This is the top of a glazed candle lantern, with an opening for the hot gas. Heights count down from its upper face and widths from the upright axis. Four corner posts stand with their inner faces 59.2 mm out. Three panes lean outward against this part 58.2 mm out; their tops are 10.2 mm down, and the hooks behind them end 13.9 mm down and should not show. The door's top edge is 17 mm down and needs 1 mm of air. Two strips, 7 mm wide, rise through the opening to a rain cap. Their outer faces are 26.8 mm out, with a bend of 1.2 mm inside radius to feet below, and each pulls up with 30 N. The cap keeps slanting rain off an opening up to 62 mm wide. Yearly need: 50,000.

I use an inverted tray, notched and folded from DC01 in a progressive die, with the vent punched at the notching station. It is powder coated after welding.

The skirt is 15 mm deep. That hides the hooks, covers the top 4.8 mm of the panes, and leaves 2 mm above the door. It is also the beam that takes the lift: 30 N in the middle of 118 mm gives 885 N mm, and the skirt alone, 1 x 15 mm, sees about 24 MPa.

The sheet is 1 mm. That makes the flat part round the vent nearly twice as stiff as 0.8 mm would, and puts the inner faces of the skirts at 58.2 mm for the glass. The vent is 56 mm square, so its edge just clears the bends of the two strips. The skirts stop short of the corners, which the posts cover from the sides; a 1.8 mm notch stays open on top.

The part in CadQuery (millimetres):

```python
"""Roof, built upside down: its upper face lies on z = 0, and z counts down from there in the lantern."""

import cadquery as cq

WIDTH = 120  # over the posts
SHEET = 0.8
ROOF_SHEET = 1  # roof and cap are thicker, as the lantern hangs from them
ROOF_R = 0.8
RIM = 15  # depth of the skirt, from the upper face
VENT = 56
VENT_R = 1.5
TRAY_SIDE = WIDTH - 2 * SHEET


def tray(side, height, sheet, radius):
    """A square floor on z = 0 with four walls folded up."""
    outer, fold = side / 2, sheet + radius
    inner, flat = outer - sheet, outer - fold
    channel = (
        cq.Workplane("XZ")
        .moveTo(-outer, height)
        .lineTo(-outer, fold)
        .tangentArcPoint((-flat, 0), relative=False)
        .lineTo(flat, 0)
        .tangentArcPoint((outer, fold), relative=False)
        .lineTo(outer, height)
        .lineTo(inner, height)
        .lineTo(inner, fold)
        .tangentArcPoint((flat, sheet), relative=False)
        .lineTo(-flat, sheet)
        .tangentArcPoint((-inner, fold), relative=False)
        .lineTo(-inner, height)
        .close()
        .extrude(flat, both=True)
    )
    return channel.union(channel.rotate((0, 0, 0), (0, 0, 1), 90))


vent = cq.Workplane("XY").rect(VENT, VENT).extrude(ROOF_SHEET).edges("|Z").fillet(VENT_R)

result = tray(TRAY_SIDE, RIM, sheet=ROOF_SHEET, radius=ROOF_R).cut(vent)
```
